Above each ankle of a walking robot, a light plastic plate carries the tensioning posts of four string sensors, and four supports hold it 60 mm above a second plastic plate. They stand at the corners of a 46 mm square about the leg's axis. An M3 screw reaches 8 mm into each from below and another 7 mm from above. On the same diagonals, 7.5 mm nearer the axis, a long key passes down through a 5 mm way to screws below and must stay free. Each string pulls with less than 2 N, so handling is the hardest load. The robot needs eight of these a year.

With loads of a few newtons, the screws and the key decide the diameter. A 6 mm bar leaves 1.5 mm of wall round an M3 thread. It also stands 2 mm clear of the key's way, since 7.5 − 3 − 2.5 = 2.

I saw the pillars from 6061 bar, which needs no turning on the outside, and face them to 60 mm. Equal length matters more than anything else here: a short pillar would bend the plastic plate when its screw is tightened. All eight are therefore faced to the same stop.

Both ends are tapped M3 for 9.5 mm, so neither screw reaches the end of its thread before it clamps. The drill goes 1.5 mm deeper for the tap's lead. With both ends alike, a pillar cannot be fitted upside down. Edges are broken by 0.3.

The model, in build123d:

```python
"""Pillar."""

from build123d import *

EDGE = 0.3
PITCH = {2: 0.4, 3: 0.5, 4: 0.7, 6: 1, 8: 1.25}
SPRING_PLATE_T = 10
SPRING_PLATE_Z = 99
PLATE_TOP_Z = SPRING_PLATE_Z + SPRING_PLATE_T
CLEAR_T = 2
PILLAR_D = 6
PILLAR_Z = PLATE_TOP_Z + CLEAR_T
TENSIONER_Z = 171
PILLAR_L, PILLAR_THREAD_L = TENSIONER_Z - PILLAR_Z, 9.5
UP = (Align.CENTER, Align.CENTER, Align.MIN)


def tapped(d, depth):
    """A blind tapped hole at each of the current locations, drilled three pitches deeper."""
    Hole(d / 2, depth)
    Hole((d - PITCH[d]) / 2, depth + 3 * PITCH[d])


with BuildPart() as pillar:
    Cylinder(PILLAR_D / 2, PILLAR_L, align=UP)
    chamfer(pillar.edges().filter_by(GeomType.CIRCLE), EDGE)
    with Locations(Pos(Z=PILLAR_L), Rot(180, 0, 0)):
        tapped(3, PILLAR_THREAD_L)

result = pillar.part
```
